On a robot's gripper, flat steel feet lie across a hollow beam and stick out on both sides. When the gripper tilts with its load, the projecting end of a foot is pressed down. It needs a prop against the beam's side.

Datum: the upper edge of the beam's side.
- Beam: steel, side wall 80 mm high and 4 thick, upper edge rounded by 8.
- Foot: steel, 5 thick and 85 wide; its underside is level with the beam's top, and it projects 40 mm.
- Load: about 1 kN downward near the foot's end.
- The prop must not stick out beyond the foot, where hoses and hands pass.

Four feet with two ends each make eight on a gripper, or 12,000 a year. The frame is painted.

The load wants a small bracket, deep at the beam and shallow at its tip. A flat triangle of plate, set on edge under the foot, does that with the least steel, and welds to the beam in the same set-up as the rest of the frame. I laser-cut it from 6 mm S235, nested in the gaps between larger pieces.

It reaches 34 mm out, so it ends 6 short of the foot's edge, and runs 38 down the beam's side. Because the beam's edge is rounded, only the lower 30 mm touch and carry weld. There 1 kN at the tip bends it with 34,000 / (6 × 30² / 6) = 38 MPa, which is low even for a welded joint.

The slanting edge stops 6 mm short of a point at both ends. A sharp tip would burn away in the weld and catch a sleeve. The plate has no holes and no bends, and either face can lie up, so left and right are the same piece.

CAD program (build123d, mm):

```python
"""Foot gusset."""

from functools import cache
from build123d import *

FOOT_GUSSET = (34, 38, 6)


def outline(points, on=Plane.XY):
    """A sketch through corners (u, v), or (u, v, radius) where they are round."""
    with BuildSketch(on) as sketch:
        with BuildLine():
            Polyline(*[p[:2] for p in points], close=True)
        make_face()
        for u, v, radius in (p for p in points if len(p) == 3):
            fillet(sketch.vertices().sort_by_distance((u, v, 0))[0], radius)
    return sketch.sketch


@cache
def make_foot_gusset():
    reach, drop, t = FOOT_GUSSET
    with BuildPart() as gusset:
        extrude(outline([(0, 0), (0, -drop), (t, -drop), (reach, -t), (reach, 0)]), t)
    return gusset.part


result = make_foot_gusset()
```
